Each corner of a folding quadcopter needs an arm between body and motor; left and right corners mirror each other. Datum: pivot axis, x toward the motor, y toward the craft's waist, mm and degrees from x toward y.

The arm turns on a 4.9 steel sleeve between plates 5.0 apart, with a 0.5 fibre washer, 10.5 across, on either side, pressed with 170 N. Motor axis at (53.6, 4.2): base 22 across, M2 threads 4.5 deep in pairs 16 apart along x and 12 along y, 6 of relief in the middle.

A fixed post, 4 across and 14 from the pivot, must stop the arm: it stands at 190° when open and at 117° when folded. A sprung 2.5 ball, 9.5 from the pivot, should click in at 157° and 84°.

Three motor leads in a soft 3.5 sleeve slant down through the arm between x = 12 and 26. Lift is 3.2 N, motor torque 0.03 N m. 40,000 a year.

Plates and washers leave 4.0 mm, so the arm is flat sheet of that thickness. Phenolic laminate creeps little under the steady 170 N, where a moulded thermoplastic would slowly lose its grip. It is drilled, reamed and routed in one set-up, and as both faces are alike, one part turned over serves the mirrored corners.

The motor pad is 23 mm across, and the neck narrows to 14.8 mm. A slot 3.2 mm wide takes the leads and pinches their 3.5 mm sleeve. The weakest section crosses the pivot bore and a ball hole, 14.8 mm of material: 3.2 x 53.6 / (14.8 x 4² / 6) = 4.3 MPa, against roughly 100 MPa for the laminate. Thickness serves stiffness: the motor rises less than 0.4 mm at full lift.

The heel has a shoulder for the post at each end of the swing, and two 2 mm holes in which the ball sits without falling through. The pivot bore is reamed to 5 mm.

CAD program (CadQuery, mm):

```python
"""Arm."""

import math
import cadquery as cq

ARM_REACH, ARM_OFFSET = 53.6, 4.2  # pivot to rotor: along the arm, and toward the waist
FOLD = 73  # until the hubs of one side are a blade's length apart
ARM_T = 4
LOBE_R = 5.6  # from the pivot to the arm's edge, on the side away from the waist
SLEEVE_D = 5
PAD_R, NECK_AT, NECK_W, NECK_R = 11.5, 29, 14.8, 40
WIRE_SLOT = (9, 36, 3.2)  # from, to, width
ROOT_W = 15  # from the pivot to the corner of the arm's root
HEEL_R, STOP_R, STOP_D, STOP_AT = 11.7, 14, 4, 190
DETENT_R, DETENT_D, DETENT_AT = 9.5, 2, 157
MOTOR_HOLES = [(8, 0), (-8, 0), (0, 6), (0, -6)]  # 1806 motor face: M2, 16 and 12 apart
MOTOR_RELIEF = 6
WINDOW_R = 1.8
M2_HOLE = 2.2


def polar(r, degrees, aside=0.0):
    """The point at r in that direction, moved aside to its left."""
    c, s = math.cos(math.radians(degrees)), math.sin(math.radians(degrees))
    return r * c - aside * s, r * s + aside * c


def belt(wheels):
    """A flat outline of lines and arcs that runs anticlockwise round wheels (x, y, r); a negative r is a hollow."""
    leave, arrive = [], []
    for (x0, y0, r0), (x1, y1, r1) in zip(wheels, wheels[1:] + wheels[:1]):
        way = math.atan2(y1 - y0, x1 - x0) - math.asin((r1 - r0) / math.hypot(x1 - x0, y1 - y0))
        out_x, out_y = math.sin(way), -math.cos(way)
        leave.append((x0 + out_x * r0, y0 + out_y * r0))
        arrive.append((x1 + out_x * r1, y1 + out_y * r1))
    outline = cq.Workplane("XY", origin=(0, 0, -ARM_T / 2)).moveTo(*leave[0])
    for end, start in zip(arrive, leave[1:] + leave[:1]):
        outline = outline.lineTo(*end).tangentArcPoint(start, relative=False)
    return outline.close()


def arm_outline():
    """The arm's outline: motor pad, waisted neck, and a heel with a shoulder for each end of the swing."""
    folded, side = STOP_AT - FOLD, STOP_D / 2
    return belt([(ARM_REACH, ARM_OFFSET, PAD_R), (NECK_AT, ARM_OFFSET + NECK_W / 2 + NECK_R, -NECK_R), (0, ROOT_W, 1.2),
                 (*polar(STOP_R + 0.6, folded, -side - 1.2), 1.2), (*polar(STOP_R - 0.55, folded, 1.6 - side), -1.6), (0, 0, HEEL_R),
                 (*polar(STOP_R - 0.55, STOP_AT, side - 1.6), -1.6), (*polar(STOP_R + 0.6, STOP_AT, side + 1.2), 1.2), (*polar(STOP_R - 1, STOP_AT, side + 2.6), 1.8),
                 (*polar(14.5, 252), -8), (0, 0, LOBE_R), (NECK_AT, ARM_OFFSET - NECK_W / 2 - NECK_R, -NECK_R)])


ARM_HOLES = {SLEEVE_D: [(0, 0)], DETENT_D: [polar(DETENT_R, DETENT_AT - a) for a in (0, FOLD)],
             M2_HOLE: [(ARM_REACH + u, ARM_OFFSET + v) for u, v in MOTOR_HOLES],
             MOTOR_RELIEF: [(ARM_REACH, ARM_OFFSET)]}

arm = arm_outline().extrude(ARM_T)
for d, places in ARM_HOLES.items():
    arm = arm.faces(">Z").workplane(origin=(0, 0, 0)).pushPoints(places).hole(d)

window = (
    cq.Workplane("XY")
    .box(WIRE_SLOT[1] - WIRE_SLOT[0], WIRE_SLOT[2], 2 * ARM_T)
    .edges("|Z")
    .fillet(min(WINDOW_R, WIRE_SLOT[2] / 2 - 0.1))
    .translate(((WIRE_SLOT[0] + WIRE_SLOT[1]) / 2, ARM_OFFSET, 0))
)

result = arm.cut(window)
```
